- Closes the top of a camera head's gear housing and carries a gas detector.
- Datum: the head's pan axis.
- The housing reaches from 53 mm ahead to 111 mm behind and 54 mm to each side, with 6 mm corner radii. It has an M3 thread in each corner, 4.7 mm in from both edges.
- A foam seal inside the rim must be squeezed from 1.5 to 1 mm. It pushes back with about 0.2 N per mm of edge.
- The detector's cradle stands flat on top and has two M4 threads, 8 mm ahead of the axis and 34 mm to each side.
- One cable goes up 12 mm behind the axis, in a grommet for a 12 mm hole.
- Load from above: 1 kg at 3 g. Rain.
- 120 a year.

With screws only in the corners, 155 mm apart along the sides, the lid's stiffness decides whether the seal works. Taking half the lid as a beam, 3 mm aluminium bows 5 × 0.2 × 155⁴ / (384 × 70,000 × 122) = 0.18 mm. A 2 mm lid is 3.4 times as flexible. The foam pushes less as it relaxes, but about half of its 0.5 mm squeeze would still be lost midway. So the lid is 3 mm thick.

It is a flat 5052 blank, 164 × 108 mm, laser-cut, drilled and powder coated.

The corner screws are countersunk, so nothing stands above the surface. Two 4.5 mm holes let the cradle be screwed on from below before the lid goes on. The 12 mm cable hole lies between and behind them.

The two cradle holes open inside the foam seal, and the threads above them go right through the cradle's base, so rain would creep in past a bare screw. A sealing washer, 4.3 × 10 × 1.5 mm, therefore sits under the head of each cradle screw, against the lid's underside; its rubber lip also grips the screw. An M4 × 12 screw still reaches 12 - 3 - 1.5 = 7.5 mm into the cradle.

The part in build123d (millimetres):

```python
"""Head lid."""

from build123d import *

ON_TOP, HANGING = (Align.CENTER, Align.CENTER, Align.MIN), (Align.CENTER, Align.CENTER, Align.MAX)
HOME = Location()


def spots(frame, points, z=0):
    return [frame * Pos(x, y, z) for x, y in points]


def corners(x, y):
    return [(i * x, j * y) for i in (-1, 1) for j in (-1, 1)]


CLEAR = {3: 3.4, 4: 4.5, 5: 5.5, 6: 6.6, 8: 9}  # ISO 273 clearance holes
SUNK_HEAD = 2.24  # ISO 10642, in diameters
LID_GROMMET = (12, 4, 3, 16, 2)
BODY_FRONT = -53
BODY_REAR = 111
BODY_Y = 54
BODY_R = 6
LID_T = 3
LID_HOLES = [((BODY_FRONT + BODY_REAR) / 2 + x, y) for x, y in corners((BODY_REAR - BODY_FRONT) / 2 - 4.7, BODY_Y - 4.7)]
CRADLE_BORE = (12, 0)
CRADLE_HOLES = [(-8, -34), (-8, 34)]


def rod(diameter, low, high, mode=Mode.ADD):
    with Locations((0, 0, low)):
        Cylinder(diameter / 2, high - low, align=ON_TOP, mode=mode)


def holes(places, diameter, depth=12, above=0):
    with Locations(*places):
        rod(diameter, -depth, above, Mode.SUBTRACT)


def sunk(places, thread, depth):
    """Clearance holes, countersunk for ISO 10642 heads."""
    holes(places, CLEAR[thread], depth)
    with Locations(*places):
        Cone(CLEAR[thread] / 2, SUNK_HEAD * thread / 2, (SUNK_HEAD * thread - CLEAR[thread]) / 2, align=HANGING, mode=Mode.SUBTRACT)


def body_outline(inset, radius, z):
    with BuildSketch(Plane.XY.offset(z)) as sketch:
        with Locations(((BODY_FRONT + BODY_REAR) / 2, 0)):
            RectangleRounded(BODY_REAR - BODY_FRONT - 2 * inset, 2 * (BODY_Y - inset), radius)
    return sketch.sketch


with BuildPart() as lid:
    extrude(body_outline(0, BODY_R, -LID_T), LID_T)
    sunk(spots(HOME, LID_HOLES), 3, LID_T)
    holes(spots(HOME, CRADLE_HOLES), CLEAR[4])  # a sealing washer under each screw's head keeps rain out
    holes([Pos(*CRADLE_BORE)], LID_GROMMET[0])

result = lid.part
```
